Design the right claw of a toy robot: fingers and a thumb, fixed in their pose, that glow blue from a lamp inside. Children of three will hang on it, and the test is a short 90 N pull straight down.

Measure from the centre of the wrist's lower face, z up, y to the rear.
- Wrist: about 22 mm wide and 27 mm deep. It is the end of a hollow arm, made as a front and a rear half that close round whatever reaches inside.
- Its end plate is 1.7 mm thick, with an opening 10.3 mm wide in x and from y = -9.5 to 9.5 mm. Above the plate there is room 11 mm wide, out to y = ±11.2 mm and up to z = 4.7 mm.
- Lamp: a 5 mm LED, 8.6 mm long, with a 5.8 mm flange and two leads that go up into the arm.
- No sharp edges. 100,000 a year.

The arm closes in two halves, so the hand can hang by two rigid hooks with no screw. Each is 10 mm wide with a 1.6 mm leg, and its foot reaches out to y = 11 mm over the plate. Under 90 N each carries 45 N, about 1.65 mm off the leg's middle: 74 / 4.3 + 45 / 16 = 20 MPa. ABS yields at about 42, and in translucent blue it also carries the light.

The palm is hollow, with a mouth of 18 × 15.6 mm. A 7.4 mm post inside has a 5.2 mm hole that takes the LED head down, so its light goes to the fingers.

Three gaps of 1.2 mm make four fingers, 3.8 mm thick at the root. The thumb is cored from behind and keeps 2.4 mm in front, so its free end has no thick lump. Its root could have one: with the thumb's side 2.3 mm outside the palm's at z = -10 mm, the two together would be 14.2 - 8.9 = 5.3 mm thick, against 3 mm for the palm's side alone, and would sink. So the thumb's side is flush with the palm there, and slants out from it to the tip. The core slants with it, which keeps about 1.9 mm of wall on either side. The outside is moulded front to rear, with the hollow drawn upward and the finger gaps downward.

The part in build123d (millimetres):

```python
"""Right hand."""

from functools import cache
from math import acos, cos, radians, tan
from build123d import *

FRONT, REAR = -1, 1
DRAFT = 1
CORE_DRAFT = 0.6
FAR = 60  # reaches through any shell
PLAY = 0.1
LAMP_D = 5
PALM = [(-10.2, -0.2, 1), (-12.4, -3, 2), (-11.6, -12.6, 1), (-0.4, -12.6, 2.5), (1, -22.8, 0.5), (11, -22.8, 1.2), (11.4, -3.4, 2), (9.4, -0.2, 1)]
PALM_Y, MOUTH_W, MOUTH_Y, PALM_FLOOR = 10.4, 18, 7.8, -10.6
THUMB = [(-16, -20.4, 1.5), (-11.2, -21, 1), (-4.6, -12.2, 1), (-1.8, -11.4, 1), (-5, -3.4, 1.5), (-9.6, -4.6, 5)]  # its outer side leaves the palm's at z = -10, so that the root is no lump
THUMB_Y, THUMB_CORE = 11.2, [(-13.3, -18.8, 0.5), (-12, -19, 0.5), (-8, -13.6, 0.4), (-11.2, -13.6, 0.4)]  # cored from behind
FINGERS = [(-14.2, -29.4, 1.5), (-0.6, -31.6, 1.5), (3.4, -29.2, 1), (3.8, -26, 1), (7.2, -22, 0.5), (-0.8, -19.4, 0.5), (-3.4, -24, 1.5), (-14.6, -23.2, 1.5)]
FINGER_Y, FINGER_PITCH, FINGER_GAP, KNUCKLE_Z = 9.5, 5, 1.2, -22.9
KNUCKLE_D, KNUCKLE_AT = 5.5, (5.9, -17.6)
HOOK_W, HOOK_T, HOOK_Z, HAND_LAMP_X, HAND_LAMP_Z = 10, 1.6, 2, -2, -3


def oblong(w, h, r=0, x=0, z=0):
    return [(x + i * w / 2, z + k * h / 2, r) for i, k in ((-1, -1), (1, -1), (1, 1), (-1, 1))]


def bends(corners):
    """Each corner with its radius, the ways in and out, and the angle that it turns by."""
    points = [Vector(x, z) for x, z, _ in corners]
    for k, point in enumerate(points):
        into, out = (point - points[k - 1]).normalized(), (points[(k + 1) % len(points)] - point).normalized()
        yield point, corners[k][2], into, out, acos(min(into.dot(out), 1)) * (1 if into.cross(out).Z > 0 else -1)


def shrunk(corners, by):
    """The outline moved inward."""
    moved = []
    for point, r, into, out, turn in bends(corners):
        point += Vector(0, 0, 1).cross(into + out) * (by / (1 + cos(turn)))
        moved.append((point.X, point.Y, r and max(r - by * (1 if turn > 0 else -1), min(r, 0.2))))
    return moved


def spans(corners):
    """The outline's arcs and lines in turn, each as its control points with their weights."""
    arcs = [[(p - a * r * tan(abs(t) / 2), 1), (p, cos(t / 2)), (p + b * r * tan(abs(t) / 2), 1)] for p, r, a, b, t in bends(corners)]
    return [span for arc, after in zip(arcs, arcs[1:] + arcs[:1]) for span in (arc, [arc[2], after[0]])]


def outline(corners):
    """The outline as a face on the XY plane."""
    edges = []
    for span in spans(corners):
        (a, _), (b, _) = span[0], span[-1]
        if (b - a).length > 1e-6:
            edges.append(Edge.make_tangent_arc(a, span[1][0] - a, b) if len(span) == 3 else Edge.make_line(a, b))
    return Face(Wire(edges))


def level(y):
    """The sketch plane at y, with x to the right and z up."""
    return Plane.XZ.offset(-y)


def prism(corners, start, end, draft=DRAFT, plane=level):
    """The outline drawn from start to end along y, or along z on Plane.XY.offset. It narrows by the draft, or widens if that is negative."""
    ends = (corners, start), (shrunk(corners, abs(end - start) * tan(radians(draft))), end)
    return Solid.make_loft([plane(at) * outline(c).outer_wire() for c, at in ends], ruled=True)


def upright(corners, start, end, draft=DRAFT):
    return prism(corners, start, end, draft, Plane.XY.offset)


def rod(d, start, way, length, draft=0):
    """A round bar, d across at its start, that widens by the draft."""
    plane = Plane(start, z_dir=way)
    return Solid.make_cone(d / 2, d / 2 + length * tan(radians(draft)), length, plane) if draft else Solid.make_cylinder(d / 2, length, plane)


def pilot(d, mouth, way, depth, draft=CORE_DRAFT):
    """A cored hole with a lead-in. Seats for shafts go without draft."""
    return rod(d, mouth, way, depth, -draft) + rod(d + 0.7, mouth, way, 0.7, -35)


def pillow(block, side=FRONT, inset=0, start=0, past=0):
    """A conic loft from the outline at the parting to the face. With an inset it is the room inside, which may run past the parting."""
    base, face, depths, full, lean = block
    base, face = shrunk(base, inset), shrunk(face, 0.7 * inset)
    waist = [tuple(a + lean * (b - a) for a, b in zip(p, q)) for p, q in zip(base, face)]
    near, far = side * (start - past), side * (start + depths[side == REAR] - inset)
    skin = []
    for rows in zip(spans(base), spans(waist), spans(face)):
        points = [[(p.X, y, p.Y) for p, _ in row] for row, y in zip(rows, (near, far, far))]
        skin.append(Face.make_bezier_surface(points, [[w * k for _, w in row] for row, k in zip(rows, (1, full, 1))]))
    return Solid(Shell([*skin, level(near) * outline(base), level(far) * outline(face)]))


MOUTH = oblong(MOUTH_W, 2 * MOUTH_Y, 3.5)


def finger_gaps():
    return [upright(oblong(30, FINGER_GAP, 0, -5, k * FINGER_PITCH), KNUCKLE_Z, KNUCKLE_Z - 12, -CORE_DRAFT) for k in (-1, 0, 1)]


@cache
def make_left_hand():
    """A hollow claw with the thumb in front and a lamp seat in the palm."""
    with BuildPart() as room:
        add(upright(MOUTH, 4, KNUCKLE_Z + 2.4, CORE_DRAFT))
        add(upright(oblong(MOUTH_W, 3 * MOUTH_Y, 0, 2.8 - MOUTH_W / 2), PALM_FLOOR, -FAR, -CORE_DRAFT), mode=Mode.SUBTRACT)
        add(rod(LAMP_D + 2.4, (HAND_LAMP_X, 0, HAND_LAMP_Z), (0, 0, -1), 12, CORE_DRAFT), mode=Mode.SUBTRACT)
        add(pilot(LAMP_D + 2 * PLAY, (HAND_LAMP_X, 0, HAND_LAMP_Z), (0, 0, -1), 7.8, 0))
    with BuildPart() as hand:
        for corners, depth, edge in ((PALM, PALM_Y, 0.9), (FINGERS, FINGER_Y, 0.7)):
            add(pillow((corners, shrunk(corners, edge), (depth, depth), 6, 0.3)))
        add(rod(KNUCKLE_D, (KNUCKLE_AT[0], 0.2 - PALM_Y, KNUCKLE_AT[1]), (0, -1, 0), 0.7, -30))
        with BuildSketch(Plane.YZ):  # the hook that the wrist closes on
            Polygon((-MOUTH_Y + 1, -1), (-MOUTH_Y + 1, HOOK_Z + HOOK_T), (-MOUTH_Y - 2 * HOOK_T, HOOK_Z + HOOK_T), (-MOUTH_Y - 2 * HOOK_T, HOOK_Z), (-MOUTH_Y - HOOK_T, HOOK_Z), (-MOUTH_Y - HOOK_T, -1), align=None)
        extrude(amount=HOOK_W / 2, both=True)
        mirror(about=Plane.XZ)
        add(pillow((THUMB, shrunk(THUMB, 0.9), (THUMB_Y, 0), 5, 0.3)))
        add(room.part, mode=Mode.SUBTRACT)
        add([prism(THUMB_CORE, 0.1, 2.4 - THUMB_Y), *finger_gaps()], mode=Mode.SUBTRACT)
    return hand.part


with BuildPart() as hand:
    add(make_left_hand())
    mirror(about=Plane.YZ, mode=Mode.REPLACE)

result = hand.part
```
